Two bought air units hang on each machine: a filter-regulator with a 38 mm square body, and a small regulator with a 34 mm one. Beside the larger one, along the mounting face, a second body carries a dome that starts 28 mm from the neck's axis. One bracket design should carry either, 600 a year in all.

Both units have the same neck on top, M30 x 1.5 and 10 mm long. It is pushed up through the bracket and held by a 6 mm high plastic nut, 36 mm across flats. The body then hangs below. The small regulator is mounted lying, with its neck to the front.

The bracket is fixed to an upright aluminium face with two M4 threads, 20 mm apart on a line square to the neck. The button heads stand 2.2 mm high. The unit's body may cover them, since the bracket goes on first, but must not touch them.

Expect 50 N downward at the neck when somebody pulls a hose. The surroundings are a workshop with some condensate.

An angle with an eye does the job: one laser-cut blank of stainless steel and one bend. Stainless stands the condensate without a coating.

The sheet is 3.04 mm thick. With the 6 mm nut it uses 9 of the neck's 10 mm. At the row of screw holes, 50 N × 24.5 mm over 33 × 3.04² / 6 gives 24 MPa, about an eighth of the stress at which stainless steel yields. Leg and plate together let the neck sink by about 0.04 mm under that pull, so the bracket also feels firm when the knob is turned.

The eye is 30.5 mm wide, centred 26 mm from the mounting face. That distance comes from the larger body: its side stands 19 mm from the centre, which leaves 4 mm to the upright leg and nearly 2 mm to the screw heads. The body also clears the inside of the bend.

The plate is 42 mm wide, so 5.75 mm of metal stays beside the eye, and its outer corners are rounded to 15 mm. The leg drops 25 mm below the plate's underside, with the two 4.5 mm holes at 16 mm.

The part in FreeCAD (millimetres):

```python
"""Air bracket."""

import FreeCAD as App
import Part
from FreeCAD import Vector
from math import sqrt

RIGHT = Vector(1, 0, 0)
REAR = Vector(0, 1, 0)
BOTH = (-1, 1)
CLEARANCE = {3: 3.4, 4: 4.5, 5: 5.5, 6: 6.6, 8: 9}
BRACKET_SHEET = 3.04
AIR_REACH = 26
AIR_WIDTH = 42
AIR_DROP = 25
AIR_FIX = (10, -16)
AIR_NECK = 30
AIR_EYE = 30.5

AIR_HOLES = [Vector(AIR_REACH - BRACKET_SHEET, s * AIR_FIX[0], AIR_FIX[1]) for s in BOTH]


def bent_angle(leg_x, leg_y, thick):
    """Sheet bent square, inside radius one thickness; the outer faces lie on +x and +y."""
    bend = 2 * thick
    inner_mid = bend - thick / sqrt(2)
    outer_mid = bend - bend / sqrt(2)
    outer_x, inner_x = Vector(bend, 0, 0), Vector(bend, thick, 0)
    outer_y, inner_y = Vector(0, bend, 0), Vector(thick, bend, 0)
    end_x = [Vector(leg_x, 0, 0), Vector(leg_x, thick, 0)]
    end_y = [Vector(thick, leg_y, 0), Vector(0, leg_y, 0)]
    edges = [
        Part.LineSegment(outer_x, end_x[0]).toShape(),
        Part.LineSegment(end_x[0], end_x[1]).toShape(),
        Part.LineSegment(end_x[1], inner_x).toShape(),
        Part.Arc(inner_x, Vector(inner_mid, inner_mid, 0), inner_y).toShape(),
        Part.LineSegment(inner_y, end_y[0]).toShape(),
        Part.LineSegment(end_y[0], end_y[1]).toShape(),
        Part.LineSegment(end_y[1], outer_y).toShape(),
        Part.Arc(outer_y, Vector(outer_mid, outer_mid, 0), outer_x).toShape(),
    ]
    return Part.Face(Part.Wire(edges))


section = bent_angle(AIR_REACH + AIR_WIDTH / 2, AIR_DROP + BRACKET_SHEET, BRACKET_SHEET)
section.Placement = App.Placement(
    Vector(AIR_REACH, -AIR_WIDTH / 2, BRACKET_SHEET),
    App.Rotation(RIGHT, 90) * App.Rotation(Vector(0, 0, 1), 180),
)
bracket = section.extrude(REAR * AIR_WIDTH)

corners = [
    e for e in bracket.Edges
    if abs(e.CenterOfMass.x + AIR_WIDTH / 2) < 0.01 and abs(e.Length - BRACKET_SHEET) < 0.01
]
bracket = bracket.makeFillet(AIR_NECK / 2, corners)

bracket = bracket.cut(Part.makeCylinder(AIR_EYE / 2, BRACKET_SHEET + 2, Vector(0, 0, -1)))
for point in AIR_HOLES:
    bracket = bracket.cut(Part.makeCylinder(CLEARANCE[4] / 2, BRACKET_SHEET + 2, point - RIGHT, RIGHT))

result = bracket
Part.show(result)
```
